One tube design must serve all four arms of a spraying quadcopter, 1,200 a year. Distances run from the rotor's axis. Inward, the hinge's 39.85 mm bore grips from 478 to 537 mm, with two opposed M5 set screws at 525 mm, 21° off upright to one side or the other by arm. The motor mount and its two straps, bored 40 mm, cover 95 mm inward to 45 mm outward. M4 strap screws enter level from both sides, 18 and 38 mm each way. On top, a 3 mm pin locates the mount 41.5 mm outward, and leads rise through a 20 mm hole 76 mm inward. A 3 mm cord pin crosses level, 28 mm inward. A lamp closes the end 58 mm outward; at 51 mm its lens takes two level 2.9 mm tapping screws and its lead a 7 mm grommet below. Leads need 36 mm of bore. Thrust is 216 N upward, in wet chemicals.

The mount's bore sets 40 mm outside, and the leads leave room for a wall of 1.5 mm. Bending is greatest where the hinge's clamp ends: 216 N × 0.478 m = 103 N m. On the turned end's 1,566 mm³ that is 66 MPa, far below what 7075 stands, and the rotor rises about 3 mm at full thrust. Bought carbon would weigh about 0.13 kg less but cost more, so this is drawn aluminium tube, sawn to 595 mm and anodised.

Drawn tube isn't round or exact enough for a close clamp. The hinge end is therefore turned to 39.8 mm, with a short taper up to full size.

All the holes are drilled in one jig. Four 5.1 mm holes at the hinge end, 21° to both sides of upright at top and bottom, let the same tube fit left and right arms. The 20 mm lead hole lies 76 mm from the rotor, where bending is only 16 N m.

CAD program (CadQuery, mm):

```python
"""Arm tube."""

import cadquery as cq

FOLD_REACH = 555  # rotor axis to the hinge's split face
HINGE_ROLL = 21  # lean of the hinge pins, so that the folded arms cross
COLLAR_END = 77
TUBE_START = 18
TUBE_D, TUBE_WALL, TUBE_END = 40, 1.5, 58  # the end lies beyond the rotor axis
LEAD_HOLE_X = -76
LEAD_HOLE_D = 20
STRAP_X = 28
STRAP_SIDE_X = 10
MOUNT_PIN_X = 41.5  # a spring pin clocks the mount on its tube
SPRING_PIN_D = 3
LENS_SCREW_X = 51
TAPPING_PILOT = 2.3
CLEARANCE = {3: 3.4, 4: 4.5, 5: 5.5, 6: 6.6, 8: 8.2}
SIDES = (1, -1)


def cross_holes(xs, d):
    """Holes along y, through both walls of the tube."""
    return cq.Workplane("XZ").pushPoints([(x, 0) for x in xs]).circle(d / 2).extrude(TUBE_D, both=True)


def wall_hole(x, d, side):
    """A hole along z, through the upper (1) or the lower (-1) wall only."""
    return cq.Workplane("XY", origin=(x, 0, 0)).circle(d / 2).extrude(side * TUBE_D)


TUBE_SPIGOT_D, COLLAR_SET_X = TUBE_D - 0.2, 30  # the tube's end is turned to its seat; the set screws pin it where it is least bent
TUBE_XS = (TUBE_START - FOLD_REACH, TUBE_END)
TUBE_SPIGOT = [
    (TUBE_XS[0], TUBE_SPIGOT_D / 2 - 0.4),
    (TUBE_XS[0] + 0.4, TUBE_SPIGOT_D / 2),
    (COLLAR_END + 1 - FOLD_REACH, TUBE_SPIGOT_D / 2),
    (COLLAR_END + 4 - FOLD_REACH, TUBE_D / 2),
]

bore = TUBE_D / 2 - TUBE_WALL
tube = (
    cq.Workplane("XY")
    .polyline([(TUBE_XS[0], bore), *TUBE_SPIGOT, (TUBE_XS[1], TUBE_D / 2), (TUBE_XS[1], bore)])
    .close()
    .revolve(360, (0, 0, 0), (1, 0, 0))
)

tube = (
    tube.cut(wall_hole(LEAD_HOLE_X, LEAD_HOLE_D, 1))
    .cut(wall_hole(LENS_SCREW_X, 7, -1))
    .cut(cross_holes([LENS_SCREW_X], TAPPING_PILOT))
)

# for the collar's set screws, on a left or a right hinge
for s in SIDES:
    tube = tube.cut(
        cq.Workplane("XY", origin=(COLLAR_SET_X - FOLD_REACH, 0, 0))
        .transformed(rotate=(s * HINGE_ROLL, 0, 0))
        .circle(5.1 / 2)
        .extrude(TUBE_D, both=True)
    )

tube = (
    tube.cut(cross_holes([e * STRAP_X + s * STRAP_SIDE_X for e in SIDES for s in SIDES], CLEARANCE[4]))
    .cut(wall_hole(MOUNT_PIN_X, SPRING_PIN_D + 0.1, 1))
    .cut(cross_holes([-STRAP_X], SPRING_PIN_D))  # the shock cord's anchor, under a strap
)

result = tube
```
